The driven gear that swings a prosthetic thumb. A hardened worm turns it slowly and locks it at rest.

- Worm: single start, right hand, module 0.6, pitch diameter 7 mm, lead angle 4.9°. Its axis lies 11.33 mm from the wheel's.
- Ratio: 26 to 1.
- Shaft: 4.99 mm, stainless. It must turn with the wheel, and has a 1.5 mm cross hole 3.9 mm above the worm's plane.
- Room along the shaft: from 2.4 mm below the worm's plane to 5.6 mm above it.
- Torque: 0.9 N m from the motor; an overload release caps it at 1.4 N m.
- Greased, with sweat nearby. The shop hobs gears but can't grind their flanks.
- Yearly need: 300.

Against a hard worm, and without ground flanks, the wheel should be the softer partner, so it is phosphor bronze.

With 26 teeth of module 0.6 the pitch radius is 7.83 mm, which fits the centre distance. The rim is 4.6 mm wide. At 0.9 N m the teeth carry 115 N, and by Lewis that is 115 / (0.6 x 4.6 x 0.394) = 106 MPa. Bronze bears about 150 for good. The release at 1.4 N m gives 164 MPa, still well below its yield near 330, and happens rarely.

The blank is turned with a throat, 0.5 mm higher at the rim's edges than in its middle, and the hob follows the worm's curve. The teeth then bear along a line instead of at a point.

A hub of 8 mm, 3.2 mm long, rises on one side and holds a 1.5 mm spring pin across the shaft, clear of the teeth. Rim and hub end 0.1 mm inside the room on both sides.

The part in build123d (millimetres):

```python
"""Swing wheel."""

import math
from functools import cache
from build123d import *

KEY_D = 1.5
WORM_M = 0.6
WHEEL_TEETH = 26
WHEEL_W = 4.6
WORM_D = 7
BACKLASH = 0.03
THROAT = 0.5  # the wheel is hollowed round the worm, so that its teeth bear along a line
WORM_HELIX = math.degrees(math.atan(WORM_M / WORM_D))
HUB_D = 8
HUB_L = 3.2
SHAFT_D = 5
Y = Vector(0, 1, 0)
Z = Vector(0, 0, 1)
UP = (Align.CENTER, Align.CENTER, Align.MIN)


def sin(degrees):
    return math.sin(math.radians(degrees))


def cos(degrees):
    return math.cos(math.radians(degrees))


def rod(at, along, d, length):
    return Solid.make_cylinder(d / 2, length, Plane(at, z_dir=along))


def bore(at, along, d, depth):
    with Locations(Plane(at, z_dir=along)):
        Cylinder(d / 2, depth, align=UP, mode=Mode.SUBTRACT)


def gear_face(module, teeth, backlash, helix=0, shift=0, taller=0):
    """Involute teeth of 20 degrees, with a tooth on +x. shift: how far the hob stands back; taller: how far the blank stands out."""
    pitch = module * teeth / 2 / cos(helix)
    base, root, tip = pitch * cos(20), pitch - 1.25 * module + shift, pitch + module + taller
    thick = math.pi * module / 2 - backlash + 2 * shift * math.tan(math.radians(20))
    roll = lambda r: math.sqrt(max(r / base, 1) ** 2 - 1)
    half = lambda r: math.degrees(thick / (2 * pitch) + roll(pitch) - math.atan(roll(pitch)) - roll(r) + math.atan(roll(r)))
    at = lambda r, angle: Vector(r * cos(angle), r * sin(angle))
    edges = []
    for k in range(teeth):
        turn, step = 360 * k / teeth, 360 / teeth
        edges += [Edge.make_three_point_arc(*(at(r, turn - half(r)) for r in (root, pitch + shift, tip))),
                  Edge.make_line(at(tip, turn - half(tip)), at(tip, turn + half(tip))),
                  Edge.make_three_point_arc(*(at(r, turn + half(r)) for r in (tip, pitch + shift, root))),
                  Edge.make_line(at(root, turn + half(root)), at(root, turn + step - half(root)))]
    return Face(Wire(edges))


WHEEL_PITCH_R = WORM_M * WHEEL_TEETH / 2 / cos(WORM_HELIX)
WORM_TIP_D = WORM_D + 2 * WORM_M


def hob_shift(z):
    """How much less deep than in the wheel's middle the worm's hob cuts."""
    return WORM_TIP_D / 2 - math.sqrt((WORM_TIP_D / 2) ** 2 - z ** 2)


@cache
def wheel_rim():
    twist = math.degrees(math.tan(math.radians(WORM_HELIX)) / WHEEL_PITCH_R)
    return Solid.make_loft([Pos(0, 0, z) * Rot(0, 0, z * twist) * gear_face(WORM_M, WHEEL_TEETH, BACKLASH, WORM_HELIX, hob_shift(z), THROAT * bool(z)).outer_wire()
                            for z in (-WHEEL_W / 2, 0, WHEEL_W / 2)])


HUB_PIN_Z = (WHEEL_W + HUB_L) / 2

with BuildPart() as wheel:
    add(wheel_rim())
    add(rod((0, 0, WHEEL_W / 2), Z, HUB_D, HUB_L))
    bore((0, 0, -WHEEL_W), Z, SHAFT_D, 3 * WHEEL_W)
    bore((0, -HUB_D, HUB_PIN_Z), Y, KEY_D, 2 * HUB_D)

result = wheel.part
```
